- Holds the stand pipe of an air cylinder on a valve's bonnet, and gives the pilot valve a seat beside it.
- Datum: centre of the bonnet's outer face, y across, z up.
- Bonnet: 100 × 48 mm. Its M4 screws, with 7 mm heads, stand at (±7.5, ±19.5), (±29, ±19.5), (±43, ±19.5) and (±45.5, ±9.5). Their length is still free.
- Stand pipe: stainless 304, 33 mm outside, 1.5 mm wall, square to the bonnet at y = -16 mm.
- Pilot valve: flat base centred at y = 28 mm. Its M3 screws run into the bonnet at (21, 5) and (35, -5).
- Load: the pipe pulls away from the bonnet with up to 1080 N. No yielding.
- Room air outside the vacuum; 200 °C bake with the pilot taken off.
- 400 pieces a year.

All holes run straight through a flat plate, so I laser-cut it from 3 mm stainless 304, which welds to the pipe.

The plate covers the whole 100 × 48 mm bonnet. The 16 bonnet screws then clamp it as well, and the pipe needs no screws of its own. The pilot gets a flat seat on the same plate, and its two screws pass through to the bonnet.

The pipe stands in a 33.2 mm hole, which places it before welding.

The pull goes mainly into the four screws nearest the pipe, about 270 N each. The farther pair sits 6.9 mm from the pipe's wall. If only a strip as wide as a 7 mm screw head carried this, it would see 270 N × 6.9 mm / (7 × 3² / 6) = 177 MPa, against a yield of about 205 MPa. The real plate spreads the load wider.

Screw holes are 4.5 mm for M4 and 3.4 mm for M3.

The part in build123d (millimetres):

```python
"""Foot plate. x and y are the brief's y and z; z = 0 is the face away from the bonnet, z = 3 the face on it."""

from build123d import *

FLANGE_W = 100
FLANGE_H = 48
FLANGE_R = 3
BOLTS = [(s * y, t * z) for y, z in ((7.5, 19.5), (29, 19.5), (43, 19.5), (45.5, 9.5)) for s in (-1, 1) for t in (-1, 1)]
BOLT_HOLE = 4.5
SCREW_HOLE = 3.4
PLAY = 0.1
STEM_Y = -16
FOOT_T = 3
PIPE_D = 33
PILOT_Y = 28
PILOT_SCREWS = [(-7, -5), (7, 5)]
PILOT_HOLES = [(PILOT_Y + y, -z) for y, z in PILOT_SCREWS]

with BuildPart() as foot:
    with BuildSketch():
        RectangleRounded(FLANGE_W, FLANGE_H, FLANGE_R)
    extrude(amount=FOOT_T)
    with Locations((STEM_Y, 0)):
        Hole(PIPE_D / 2 + PLAY)
    with Locations(BOLTS):
        Hole(BOLT_HOLE / 2)
    with Locations(PILOT_HOLES):
        Hole(SCREW_HOLE / 2)

result = foot.part
```
